A pass-through chamber is a box 914 mm wide, high and deep outside, open at both ends. This part forms its top and left walls and the sealing rims along them. A second part forms the other two walls and is joined to it at two opposite corners.

Measured from the box's centre line:
- Door seals 8 mm wide press on both end faces, with outer edges 450 mm to the left and 450 mm up. The rims must be flat there.
- The neighbour's right-hand rim is 34 mm wide and its bottom rim 25 mm. They meet this part's rims at the corners.
- Three hinges per end sit on the left wall, at heights -410, 0 and 410 mm. Each takes two M5 screws 12.5 mm above and below its middle, 14.15 mm from the end face. They are driven from outside, with nobody to hold a nut inside.
- Each door weighs 17 kg, with its centre of mass 490 mm from the hinge pins.
- A wall flange of 3 mm steel strip is welded round the outside, 47.8 mm behind the front end face.
- A 750 mm box must pass through.
- Wiped with isopropanol; no dirt traps.

Quantity: 200 a year.

The part needs two large flat walls, true rims and strong threads at the hinges. The door's weight pulls the top hinge with 100 N (167 N x 490 / 820), which is little for sheet steel. I laser-cut one blank of 2 mm DC01 and fold it into an L with a rim at each end of both walls, so that only the corners, the joint to the other half and the wall flange need welding. It is powder coated after welding.

The rims are 25 mm wide. That carries the 8 mm seal on the flat beyond the bend and leaves an opening far larger than the box. The top rim's right end is mitred to suit the 34 mm rim that it meets. Mitres stand about 0.3 mm open for the weld, which is then ground flush.

Twelve 6.4 mm holes take M5 clinch nuts, since two millimetres of sheet is too thin for a good M5 thread. Their edges stay 7 mm clear of the rim's bend, so folding doesn't distort them.

CAD program (OpenSCAD, mm):

```openscad
// Upper shell.

$fn = 96;

SIZE = 914;
WALL = 2;
RIM = 25;
LATCH_RIM = 34;
SHEET = 1.5;  // sheet of the doors
SEAM = 0.2;  // left open at folded corners for the weld
HALF = SIZE / 2;
FLAT = HALF - 2 * WALL;
PANE = 6;
TAPE_FITTED = 2;
GASKET_FITTED = 4;
CAVITY = PANE + 2 * TAPE_FITTED;
DOOR_T = CAVITY + 2 * SHEET;
FACE = GASKET_FITTED + DOOR_T;
HINGE_YS = [-410, 0, 410];
HINGE_SCREWS = [-12.5, 12.5];
PIN_D = 5;
KNUCKLE_PLAY = 0.3;
DOOR_CURL = (PIN_D + KNUCKLE_PLAY) / 2;
AXIS_Z = FACE - DOOR_CURL;
WALL_REACH = 28.5;
HINGE_SCREW_YS = [for (y = HINGE_YS, s = HINGE_SCREWS) y + s];
CLINCH_5 = 6.4;
WALL_HINGE_HOLES = [
    for (side = [-1, 1], y = HINGE_SCREW_YS)
        [side * (HALF + AXIS_Z - WALL_REACH), y, CLINCH_5]
];

side_rim = RIM;
far_rim = LATCH_RIM;
lip = FLAT - SEAM;  // mitres and corner reliefs are welded shut and ground; the weld metal is left out
inner = HALF - RIM;
eps = 0.01;

function arc(centre, radius, start, sweep = 90) =
    let (n = ceil($fn / 4))
    [for (i = [0 : n])
        let (a = start + sweep * i / n)
        centre + radius * [cos(a), sin(a)]];

// Section of a sheet bent at the upper left corner: along the top to u, down the side to v
module bend(u, v) {
    polygon(concat(
        arc([-FLAT, FLAT], 2 * WALL, 90),
        [[-HALF, v], [WALL - HALF, v]],
        arc([-FLAT, FLAT], WALL, 180, -90),
        [[u, HALF - WALL], [u, HALF]]
    ));
}

module circles(holes) {
    for (h = holes)
        translate([h[0], h[1]])
            circle(d = h[2]);
}

// Rim folded down from the top, mitred at both ends
module top_rim() {
    intersection() {
        rotate([90, 0, 90])
            linear_extrude(SIZE, center = true)
                bend(-FLAT + eps, inner - eps);
        rotate([90, 0, 0])
            linear_extrude(HALF + eps)
                polygon([
                    [-lip, HALF + eps],
                    [-lip, FLAT],
                    [side_rim - HALF + SEAM, inner],
                    [HALF - far_rim - SEAM, inner],
                    [lip, FLAT],
                    [lip, HALF + eps]
                ]);
    }
}

// Rim folded in from the side wall, mitred at both ends
module wall_rim() {
    intersection() {
        linear_extrude(SIZE, center = true)
            mirror([0, 1])
                bend(side_rim - HALF + eps, FLAT - eps);
        rotate([90, 0, 0])
            linear_extrude(HALF + eps)
                polygon([
                    [-HALF - eps, -lip],
                    [-FLAT, -lip],
                    [side_rim - HALF, SEAM - inner],
                    [side_rim - HALF, inner - SEAM],
                    [-FLAT, lip],
                    [-HALF - eps, lip]
                ]);
    }
}

difference() {
    union() {
        rotate([90, 0, 0])
            linear_extrude(2 * FLAT, center = true)
                bend(HALF, WALL - HALF);
        for (m = [0, 1])
            mirror([0, m, 0]) {
                top_rim();
                wall_rim();
            }
    }
    translate([-HALF - eps, 0, 0])
        rotate([90, 0, 90])
            linear_extrude(WALL + 2 * eps)
                circles(WALL_HINGE_HOLES);
}
```
